The head of a dredging robot pitches 25 degrees up and down on a rotary actuator at its right side. This arm joins the two. Positions are from the pitch axis, forward and up.

The actuator's flange is 104 mm across, with a 40 mm pilot, 5 mm high, and eight M8 threads on an 80 mm circle. The arm lies against its face. The frame starts 60 mm behind the axis.

At the head, two horizontal 6 mm gussets meet the arm's inner face from 80 to 189 mm forward. Their undersides are at −6 and +44 mm.

A fixed guide wheel of 64 mm diameter stands below, centred at (77, −90). The arm must clear it at every angle.

The actuator gives 260 N m. The scoop may also be pushed back with 800 N at its far corner, 197 mm sideways from the arm. Wet, gritty work; 30 a year.

Sideways bending decides the thickness. The corner push gives 800 N × 0.197 m = 158 N m. Just behind the gussets the arm is about 78 mm high, and 10 mm of plate sees 121 MPa there. The actuator's 260 N m in the arm's own plane adds about 26 MPa. S235 carries that sum, so a single laser-cut plate will do.

The rear end is a disc of the flange's own 52 mm radius. It keeps 8 mm from the frame whatever the pitch. A 40.3 mm hole centres on the pilot, and eight 9 mm holes take the screws.

The front end runs from 12 mm below the axis to 60 mm above it, past both gussets, so each can be welded along its full edge.

At the full dip the straight lower edge still clears the guide wheel by 5 mm. Behind it the outline slopes down to the disc.

The model, in CadQuery:

```python
"""Head arm. x points to the rear and y up, with the pitch axis at (305, 140); z = 0 is the face that lies against the flange."""

import cadquery as cq

PIVOT_Y = 305
PIVOT_Z = 140
FLANGE_D, FLANGE_PCD, FLANGE_SCREWS, FLANGE_PILOT_D = 104, 80, 8, 40
ARM_T = 10
ARM_FRONT = 110
ARM_LOW = 128
ARM_TOP = 200
GUSSET_REAR = 225
CLEARANCE = {2: 2.2, 3: 3.4, 4: 4.5, 5: 5.5, 6: 6.6, 8: 9, 10: 11, 12: 13.5, 16: 17}

r = FLANGE_D / 2
pivot = (PIVOT_Y, PIVOT_Z, 0)

arm = (
    cq.Workplane("XY")
    .polyline([
        (PIVOT_Y - 23, PIVOT_Z - r + 6),
        (PIVOT_Y + 6, PIVOT_Z + r - 0.4),
        (GUSSET_REAR + 10, ARM_TOP),
        (ARM_FRONT, ARM_TOP),
        (ARM_FRONT, ARM_LOW),
        (GUSSET_REAR - 10, ARM_LOW),
    ])
    .close()
    .extrude(ARM_T)
    .edges("|Z and <X")
    .fillet(6)
    .edges(cq.selectors.NearestToPointSelector((GUSSET_REAR - 10, ARM_LOW, ARM_T / 2)))
    .fillet(30)  # the hollow clears the right guide wheel
)

arm = arm.union(cq.Workplane("XY", origin=pivot).circle(r).extrude(ARM_T))
arm = arm.cut(cq.Workplane("XY", origin=pivot).circle(FLANGE_PILOT_D / 2 + 0.15).extrude(ARM_T))
arm = arm.cut(
    cq.Workplane("XY", origin=pivot)
    .polarArray(FLANGE_PCD / 2, 22.5, 360, FLANGE_SCREWS)
    .circle(CLEARANCE[8] / 2)
    .extrude(ARM_T)
)

result = arm
```
